Design the underside of a survey drone's port outer wing. Positions are x forward from the wing latch and y outboard from the aircraft's middle.

- Leading and trailing edge: x 155 and -158 at y 447, 101 and -141 at y 830, 23 and -131 at y 1367, narrowing to a swept tip cap that starts at y 1788.
- The aileron's hinge line runs at x -89 from y 895 to 1355; the aileron swings ±20° and fills the wing behind it.
- A servo cover, 31 by 46.9 mm, is level with the skin at its front edge and stands about 3 mm out of it at its rear edge. It lies 11.2 to 42.2 mm ahead of the hinge line, and 182.3 to 229.2 mm from the aileron's inner end.
- A lamp 12 mm across stands in the leading edge at y 1367, and reaches 13 mm back from it.
- An M4 socket screw, head 7 mm, is reached from below at about x 3, y 475.
- Lift of about 1,000 Pa at 5.7 g; a spar, ribs and webs support the skin inside.
- Sun, stubble and field handling; 40 a year.

The spar carries the bending, so this skin has to hold its shape, close the wing against twist and take knocks. Polycarbonate dents where a brittle sheet would crack. Plain polycarbonate turns brittle in the sun, so the sheet has to be a black, UV-stabilised grade. Vacuum forming makes the 1.34 m panel in one piece, from one tool that forty sets a year can pay for. The wall is 0.8 mm, which keeps a large surface light; the ribs and webs inside are there to keep it from buckling.

The router then cuts the openings. The aileron's bay starts 4.5 mm ahead of the hinge line, which leaves a lip over the rounded nose, and runs 1 mm past each end of the aileron. The servo window is 32.2 by 48.3 mm, a gap of 0.6 to 0.7 mm round the cover. A 9 mm hole lets the screw's 7 mm head and its key through. At the leading edge a notch 12.4 mm wide clears the lamp.

The model, in build123d:

```python
"""Left wing lower skin."""

import math
from bisect import bisect
from functools import cache
from build123d import *

BOND = 0.1  # glue line
WING_WALL = 0.8
JOINT_Y, TIP_Y = 447, 1788
WING = [(0, 325, -200, 313, 283, 3, 7.5, 30), (36, 312, -200, 312.5, 283, 3.5, 8.5, 30), (55, 293, -200, 311.5, 283.5, 6, 13, 31),
        (70, 275, -198, 307.5, 284.5, 7.5, 18, 31), (100, 246, -194, 304, 287, 8, 21, 27), (132, 224, -189, 304, 290, 8, 22, 24),
        (178, 205, -184, 308, 295, 8, 21.5, 22), (240, 190, -177, 314, 301, 8, 20.5, 20.5), (330, 172, -168, 322.5, 310.5, 8, 19, 19),
        (447, 155, -158, 333, 323, 7.5, 17.2, 17.2), (830, 101, -141, 368.5, 361.5, 5.8, 13.3, 13.3), (1115, 60, -132, 395, 391, 4.6, 10.5, 10.5),
        (1367, 23, -131, 419, 417, 3.6, 8.5, 8.5), (1510, -9, -138, 437, 435, 2.8, 7.2, 7.2), (1590, -38, -149, 453, 451, 2.3, 6.3, 6.3),
        (1660, -73, -164, 472, 470, 1.8, 5.4, 5.4), (1730, -121, -185, 496, 495, 1.2, 4.3, 4.3), (1800, -179, -212, 525, 525, 0.6, 3, 3)]
HUMP = [(0, 36), (20, 35), (36, 31), (48, 23), (56, 12), (64, 3.5), (78, 0), (100, 0), (1800, 0)]  # y, rise of the top at the trailing edge
WING_STATIONS = [JOINT_Y + BOND, *range(520, 1321, 80), 1385, 1440, 1490, 1535, 1575, 1612, 1646, 1678, 1704, 1727, 1747, 1763, 1777, TIP_Y]
LAMP_Y = 1367
LAMP_D = 12
LATCH_PEG = 26
HORN_R, ARM_R, ROD_LONG, LINK_T, ARM_Y = 15, 13, 33, 2.5, 4.5  # ARM_Y: from the servo's case to its arm
FLAP_GAP = 1
FLAP_LIP = 4.5


def faired(rows):
    """A function that runs smoothly through the rows without overshoot, and straight on past the ends."""
    at, values = [r[0] for r in rows], [r[1:] for r in rows]
    steps = [b - a for a, b in zip(at, at[1:])]
    rates = [[(v - u) / h for u, v in zip(a, b)] for a, b, h in zip(values, values[1:], steps)]
    inner = [[3 * (g + h) / ((g + 2 * h) / p + (2 * g + h) / q) if p * q > 0 else 0 for p, q in zip(a, b)] for a, b, g, h in zip(rates, rates[1:], steps, steps[1:])]
    slopes = [rates[0], *inner, rates[-1]]

    def row(s):
        if not at[0] < s < at[-1]:
            k = -1 if s >= at[-1] else 0
            return [v + p * (s - at[k]) for v, p in zip(values[k], slopes[k])]
        k = bisect(at, s) - 1
        t, h = (s - at[k]) / steps[k], steps[k]
        return [(1 + 2 * t) * (1 - t) ** 2 * a + t * (1 - t) ** 2 * h * p + t * t * (3 - 2 * t) * b + t * t * (t - 1) * h * q for a, b, p, q in zip(values[k], values[k + 1], slopes[k], slopes[k + 1])]
    return row


def spaced(a, b, steps):
    return [a + (b - a) * k / steps for k in range(steps + 1)]


def spline(points, closed=False):
    return Edge.make_spline(points, periodic=closed, parameters=list(range(len(points) + closed)))


def joined(*runs):
    """A closed outline: a spline through each run of points, and straight lines between the runs."""
    edges = []
    for run, following in zip(runs, (*runs[1:], runs[0])):
        if len(run) > 1:
            edges.append(spline(run))
        edges.append(Edge.make_line(run[-1], following[0]))
    return Wire(edges)


class Skin:
    """Half of a shell. point(station, t) is its outside, with t from 0 to 1 along a plane section; normal is square to the sections; the inside stops at t = end(station)."""

    def __init__(self, point, normal, wall, steps=18, end=lambda station: 1):
        self.point, self.normal, self.wall, self.steps, self.end = point, Vector(normal), wall, steps, end

    def at(self, station, t, depth=0.0):
        """The point that lies depth under the outside."""
        p = self.point(station, t)
        if not depth:
            return p
        inward = self.normal.cross(self.point(station, t + 0.002) - self.point(station, t - 0.002)).normalized()
        slope = inward.dot(self.point(station + 0.5, t) - self.point(station - 0.5, t))
        return p + inward * depth * math.hypot(1, min(abs(slope), 1))

    def run(self, station, depth=0.0, start=0.0, end=1.0):
        return [self.at(station, t, depth) for t in spaced(start, end, self.steps)]

    def shell(self, stations):
        return Solid.make_loft([joined(self.run(s), self.run(s, self.wall, 0, self.end(s))[::-1]) for s in stations])


def foil(t):
    """Half thickness of a NACA four-digit section, 1 at most, at t squared of the chord."""
    u = t * t
    return 2.969 * t - 1.26 * u - 3.516 * u ** 2 + 2.843 * u ** 3 - 1.036 * u ** 4


class Aerofoil:
    """A flying surface along y. row(y) gives leading and trailing edge, their heights, camber, half thicknesses and hump."""

    def __init__(self, row, wall):
        self.row, self.wall, self.under = row, wall, wall + BOND
        self.half = {side: Skin(lambda y, t, side=side: self.point(y, t, side), (0, -side, 0), wall, end=lambda y, side=side: self.t_under(self.row(y)[1], y, side, wall)) for side in (1, -1)}

    def point(self, y, t, side):
        le, te, z_le, z_te, camber, above, below, hump = self.row(y)
        u = t * t
        mean = z_le + (z_te - z_le) * u + camber * u * (1 - u) * (5.2 - 2.6 * u)
        return Vector(le + (te - le) * u, y, mean + side * ((above if side > 0 else below) * foil(t) + self.wall * u + BOND / 2) + hump * u * (side > 0))

    def t_at(self, x, y):
        le, te = self.row(y)[:2]
        return math.sqrt(min(max((le - x) / (le - te), 0), 1.1))

    def t_under(self, x, y, side, depth):
        t = self.t_at(x, y)
        for _ in range(4 if depth else 0):
            t = self.t_at(self.point(y, t, side).X + x - self.half[side].at(y, t, depth).X, y)
        return t

    def on(self, x, y, side, depth=0.0):
        """The point over or under x, y on that side."""
        return Vector(x, y, self.half[side].at(y, self.t_under(x, y, side, depth), depth).Z)

    def middle(self, x, y):
        return (self.on(x, y, 1) + self.on(x, y, -1)) / 2

    def section(self, y, front=None, rear=None, depth=None):
        """Upper and lower run of the room between the skins, from x = front (the nose) to rear (the trailing edge)."""
        depths = depth if isinstance(depth, tuple) else [self.under if depth is None else depth] * 2
        start, end = 0.02 if front is None else self.t_at(front, y), 1 if rear is None else self.t_at(rear, y)
        runs = [self.half[side].run(y, d, start, end) for side, d in zip((1, -1), depths)]
        for run, side, d in zip(runs, (1, -1), depths):
            run[0], run[-1] = run[0] if front is None else self.on(front, y, side, d), run[-1] if rear is None else self.on(rear, y, side, d)
        return runs[0], runs[1][::-1]

    def room(self, stations, front=None, rear=None, depth=None):
        return Solid.make_loft([joined(*self.section(y, front, rear, depth)) for y in stations])


wing_row, hump_row = (faired([*((-y, *row) for y, *row in rows[:0:-1]), *rows]) for rows in (WING, HUMP))
wing = Aerofoil(lambda y: (*wing_row(y), *hump_row(y)), WING_WALL)


def block(x0, x1, y0, y1, z0, z1):
    return Solid.make_box(abs(x1 - x0), abs(y1 - y0), abs(z1 - z0), Plane((min(x0, x1), min(y0, y1), min(z0, z1))))


def rod(a, b, d):
    a, b = Vector(a), Vector(b)
    return Solid.make_cylinder(d / 2, (b - a).length, Plane(a, z_dir=b - a))


def polygon(points, radius=0.0):
    face = Face(Wire.make_polygon([Vector(*p) for p in points]))
    return face.fillet_2d(radius, face.vertices()) if radius else face


def oblong(x0, x1, y0, y1, radius=0.0):
    return polygon([(x0, y0), (x1, y0), (x1, y1), (x0, y1)], radius)


def slab(face, z0, z1, plane=Plane.XY):
    return Solid.extrude(plane.location * Pos(0, 0, z0) * face, plane.z_dir * (z1 - z0))


def frame(origin, x_dir, z_dir):
    x_dir, z_dir = Vector(x_dir), Vector(z_dir).normalized()
    return Plane(origin, x_dir - z_dir * x_dir.dot(z_dir), z_dir).location


def point(place, x=0.0, y=0.0, z=0.0):
    return (place * Pos(x, y, z)).position


def way(place, x=0.0, y=0.0, z=0.0):
    return point(place, x, y, z) - place.position


def wing_place(x, y):
    """On the wing's top, with z square to it."""
    return frame(wing.on(x, y, 1), (1, 0, 0), (wing.on(x + 1, y, 1) - wing.on(x - 1, y, 1)).cross(wing.on(x, y + 1, 1) - wing.on(x, y - 1, 1)))


LATCH = wing_place(0, JOINT_Y) * Pos(0, 0, 0.3)
LAMP = frame((wing_row(LAMP_Y)[0], LAMP_Y, wing_row(LAMP_Y)[2] + 1), (0, 1, 0), (1, 0, 0))


class Flap:
    """A control surface with its servo. In its place y is the hinge line, x points forward, and the horn stands toward -z."""

    def __init__(self, surface, a, b, chords, horn, sink):
        self.surface, self.chords, self.horn, self.sink = surface, chords, horn, sink
        a, b = surface.middle(*a), surface.middle(*b)
        mid = (a + b) / 2
        self.long = (b - a).length
        normal = (mid - surface.middle(surface.row(mid.Y)[1], mid.Y)).cross(b - a)
        self.place = frame(a, (b - a).cross(normal), normal)
        nose = round(surface.on(a.X, a.Y, 1).Z - a.Z, 1)
        self.wedge = math.asin((nose - 0.8) / chords[0])
        self.noses = nose, 0.8 + chords[1] * math.sin(self.wedge)
        self.servo_x = math.sqrt(ROD_LONG ** 2 - (HORN_R - ARM_R - sink) ** 2)
        self.servo = self.place * Pos(self.servo_x, horn - ARM_Y, -sink)
        self.eye = self.place * Pos(0, horn, -HORN_R)
        self.arm_eye = self.place * Pos(self.servo_x, horn, -sink - ARM_R)
        self.rod = frame(self.eye.position, self.arm_eye.position - self.eye.position, (self.arm_eye.position - self.eye.position).cross(way(self.place, y=1)))

    def box(self, x0, x1, y0, y1):
        return self.place * block(x0, x1, y0, y1, -30, 30)

    def plan(self, place, x0, x1, y0, y1, z, radius):
        """An upright cut through the skins, under an oblong that lies at height z of a place."""
        return slab(polygon([(point(place, x, y, z).X, point(place, x, y, z).Y) for x, y in ((x0, y0), (x1, y0), (x1, y1), (x0, y1))], radius), -50, 600)

    def gap(self, side, start=-FLAP_GAP):
        return self.plan(self.place, -90, FLAP_LIP, start, self.long + FLAP_GAP, side * self.noses[1] / 2, 1.6)

    def window(self):
        return self.plan(self.servo, -22.4, 9.8, -38.9, 9.4, -4, 1.6)


AILERON = Flap(wing, (-89, 895), (-89, 1355), (48.5, 41), 225, 3.8)


def lamp_notch():
    x = LAMP.position.X
    return slab(oblong(x - 13.2, x + 30, LAMP_Y - LAMP_D / 2 - 0.2, LAMP_Y + LAMP_D / 2 + 0.2, 1.6), 300, 600)


LATCH_SCREW = LATCH * Pos(0, LATCH_PEG, -22.5) * Rot(180, 0, 0)


@cache
def make_left_wing_lower_skin():
    hole = point(LATCH_SCREW, z=8)
    with BuildPart() as skin:
        add(wing.half[-1].shell(WING_STATIONS))
        add([AILERON.gap(-1), AILERON.window(), lamp_notch(), rod((hole.X, hole.Y, 300), (hole.X, hole.Y, 400), 9)], mode=Mode.SUBTRACT)
    return skin.part


HORN_TAB = (-14, -7)


def make_horn():
    """The aileron's horn, which is no part of the skin; drawn in the aileron's x and z."""
    with BuildPart() as horn:
        with BuildSketch():
            Polygon((HORN_TAB[0], 2.4), (HORN_TAB[0], -6), (-1.8, -HORN_R - 2.4), (1.8, -HORN_R + 2.4), (HORN_TAB[1], -6), (HORN_TAB[1], 2.4), align=None)
            with Locations((0, -HORN_R)):
                Circle(3)
                Circle(1.015, mode=Mode.SUBTRACT)
        extrude(amount=LINK_T / 2, both=True)
    return horn.part


horn = make_horn()

result = make_left_wing_lower_skin()
```
